- Turns a tricycle's front wheel: it joins the wheel's knuckle to a post that hangs down to the track rod.
- Datum: kingpin axis, y forward; the arm's axis is level.
- Knuckle: steel, front face at y = 34, 31.75 mm wide. It may be bored up to 18 mm deep for the arm, and needs land for a 4 mm fillet around the hole.
- Post: steel, 20.6 mm round, vertical, axis at y = 100. It meets the arm from below.
- Track rod: its ball is 128 mm below the arm's axis and pushes sideways with 600 N in a hard stop.
- Road spray.
- Two per tricycle, 600 a year.

The rod pulls far below the arm, so the arm is twisted as well as bent: 600 N x 128 mm = 77 N m of twist, and 600 x 66 mm = 40 N m of bending at the knuckle's face. A solid round bar suits that mix. At 22.225 mm, S355 sees about 37 MPa of bending and 36 MPa of shear, together some 72 MPa. That diameter still leaves the knuckle's face wide enough for the fillet.

The bar is sawn 90 mm long on its axis: 18 mm stand in the knuckle, and the rest reaches 6 mm past the post's axis. The nose is sawn at 45 degrees. Its underside is the long side and runs about 7 mm beyond the post, so the weld there can go all round. The upper side, which nothing joins, is cut back. The arm is tumbled, welded to knuckle and post, and then zinc plated.

CAD program (CadQuery, mm):

```python
"""Steering arm.

The origin is on the bar's axis, at its end in the knuckle, 16 mm ahead of the
kingpin axis. Here x runs forward and y up.
"""

import cadquery as cq

KNUCKLE_FRONT = 34
ARM_D = 22.225
ARM_L = 100
ARM_NOSE = 6
SOCKET_L = 18

length = ARM_L + ARM_NOSE - KNUCKLE_FRONT + SOCKET_L

# everything beyond the 45 degree end face
mitre = (
    cq.Workplane("XY")
    .polyline(
        [
            (length + 2 * ARM_D, -2 * ARM_D),
            (length + 2 * ARM_D, 2 * ARM_D),
            (length - 2 * ARM_D, 2 * ARM_D),
        ]
    )
    .close()
    .extrude(ARM_D, both=True)
)

result = cq.Workplane("YZ").circle(ARM_D / 2).extrude(length + ARM_D).cut(mitre)
```
